This is the body of the upper right front door on a microwave reactor's cabinet. Shut, it is part of a screen against stray 915 MHz waves. Separate strips cover the gaps round it, except the one along the post.

Measure across from the hinge line, which is the post's inner face, and up from the floor. The door's face is flush with the frame.

- Opening: from 0 to the next door's edge at 637; from the deck at 1322 to the rail at 2490.
- Three hinges at 1905 and 375 above and below. Each has two M6 screws, 20 across and 25 apart, into a bar 25 wide inside the door.
- Handle: M6 at 535 across, 45 above and below 1905.
- Window: 100 square, centred 495 across and 1589 up. A meshed pane 124 square is glued inside.
- Catch and switch under the rail leave a groove for the door's edge, 2.5 to 7 below the rail and 15.5 deep from the face.

The catch holds with 40 N at 300 across. Ten a year.

The door has to be a closed metal sheet, stiff enough to be pulled off a magnet at one edge. I cut it by laser from 2 mm 5052 and fold all four edges back to make a pan. Ten a year pay for no press tool, and the sheet folds at an inside radius of 2. It is then brushed and left bare, as part of the screen.

The pan is 630 x 1164. That leaves 3 to the post, 4 to the next door, 1 to the deck and 3 to the rail. No strip covers the gap at the post. Left open, it would be a slot 375 - 48 = 327 long between hinges 48 high, while half a wave at 915 MHz is only 164, and the screen would leak there. So I stick a soft conductive gasket, 10 wide and 4 high, along the whole fold on the hinge side, with conductive adhesive. It lies on the flat of the fold, from 4.5 to 14.5 behind the face, and the bare post squeezes it to 3 as the door shuts. The folded edges are 15 deep. They stiffen the sheet, and the top one enters the groove in catch and switch with 0.5 to spare. The corners are notched so that the folds don't collide.

Six 6.6 holes take the hinge screws and two the handle's. With the handle at 535, the catch lets go at 40 × 300 / 535 = 22 N. The gasket may push with 60 N at most. The hinge pins stand 8 in front of the face and the gasket's middle lies 9.5 behind it, so it takes no more than 60 × 17.5 / 535 = 2 N off that pull, and the catch still holds the door.

The window opening is 100 square, so the pane overlaps the sheet by 12 all round for the adhesive.

The part in build123d (millimetres):

```python
"""Upper right door.

x runs from the hinge line to the free edge, y up from 1905 above the floor, and z from the face into the cabinet.
A conductive gasket 10 x 4 is stuck along the outside of the fold at x = 3, from z = 4.5 to 14.5."""

from build123d import *

X, Y, Z = Vector(1, 0, 0), Vector(0, 1, 0), Vector(0, 0, 1)
SIDES = (-1, 1)
CUT = Mode.SUBTRACT
CLEAR = {3: 3.4, 4: 4.5, 5: 5.5, 6: 6.6, 8: 9, 10: 11}
SHEET = 2
DOOR_H, DOOR_DEEP, DOOR_NEAR, DOOR_FAR = 1164, 15, 3, 633  # near and far edge from the hinge line
UPPER_DOOR_Z = 1905
HINGE_PITCH = 375
HINGE_HOLES = (20, 12.5)
HANDLE_U = 535
HANDLE_PITCH = 90
WINDOW = 100
RIGHT_WINDOW = (495, 1589)


def at(point, up=Z, along=None):
    """A place with its z toward up and its x toward along."""
    up = Vector(up).normalized()
    along = Vector(along) if along is not None else X if abs(up.Z) > 0.999 else Z.cross(up)
    return Plane(origin=point, x_dir=along, z_dir=up).location


def block(x0, x1, y0, y1, z0, z1, mode=Mode.ADD):
    with Locations(((x0 + x1) / 2, (y0 + y1) / 2, (z0 + z1) / 2)):
        Box(abs(x1 - x0), abs(y1 - y0), abs(z1 - z0), mode=mode)


def rods(d, starts, way, length, mode=Mode.ADD):
    with Locations(*[at(p, way) for p in starts]):
        Cylinder(d / 2, length, align=(Align.CENTER, Align.CENTER, Align.MIN), mode=mode)


def drill(d, mouths, way, depth):
    rods(d, mouths, way, depth, CUT)


def outline(points, plane=Plane.XY, radius=0):
    with BuildSketch(plane, mode=Mode.PRIVATE) as sketch:
        with BuildLine():
            Polyline(*points, close=True)
        make_face()
        if radius:
            fillet(sketch.vertices(), radius)
    return sketch.sketch


def prism(points, plane, length, radius=0, mode=Mode.ADD):
    extrude(outline(points, plane, radius), amount=length, dir=plane.z_dir, mode=mode)


def slab(x0, x1, y0, y1, z0, z1, radius, mode=Mode.ADD):
    """A block with its upright corners rounded."""
    prism([(x0, y0), (x1, y0), (x1, y1), (x0, y1)], Plane.XY.offset(z0), z1 - z0, radius, mode)


def fold(start, end, out, up, leg, t):
    """A square flange, inside radius t, on the edge start to end of a flat's outer face; leg is its outside height."""
    start, end = Vector(start), Vector(end)
    with BuildSketch(Plane(origin=start, x_dir=out, z_dir=Vector(out).cross(up)), mode=Mode.PRIVATE) as section:
        with BuildLine():
            CenterArc((0, 2 * t), 2 * t, -90, 90)
            Polyline((2 * t, 2 * t), (2 * t, leg), (t, leg), (t, 2 * t))
            CenterArc((0, 2 * t), t, -90, 90)
            Line((0, t), (0, 0))
        make_face()
    extrude(section.sketch, amount=(end - start).length, dir=(end - start).normalized())


def pan(x0, x1, y0, y1, leg, t):
    """A sheet on z = 0 with four flanges folded up; sizes are outside, the corners are notched."""
    a, b, c, d = x0 + 2 * t, x1 - 2 * t, y0 + 2 * t, y1 - 2 * t
    block(a, b, c, d, 0, t)
    for start, end, out in (((a, c), (a, d), -X), ((b, c), (b, d), X), ((a, c), (b, c), -Y), ((a, d), (b, d), Y)):
        fold(start, end, out, Z, leg, t)


def hinge_holes(middle):
    return [(HINGE_HOLES[0], middle + k * HINGE_PITCH + s * HINGE_HOLES[1]) for k in (-1, 0, 1) for s in SIDES]


def door_pan(height, hinges, handle):
    pan(DOOR_NEAR, DOOR_FAR, -height / 2, height / 2, DOOR_DEEP, SHEET)
    drill(CLEAR[6], hinge_holes(hinges), Z, SHEET)
    if handle is not None:
        drill(CLEAR[6], [(HANDLE_U, handle + s * HANDLE_PITCH / 2) for s in SIDES], Z, SHEET)


hinges = 0
handle = 0
window = (RIGHT_WINDOW[0], RIGHT_WINDOW[1] - UPPER_DOOR_Z)

with BuildPart() as door:
    door_pan(DOOR_H, hinges, handle)
    if window:
        u, v = window
        slab(u - WINDOW / 2, u + WINDOW / 2, v - WINDOW / 2, v + WINDOW / 2, 0, SHEET, 1, CUT)

result = door.part
```
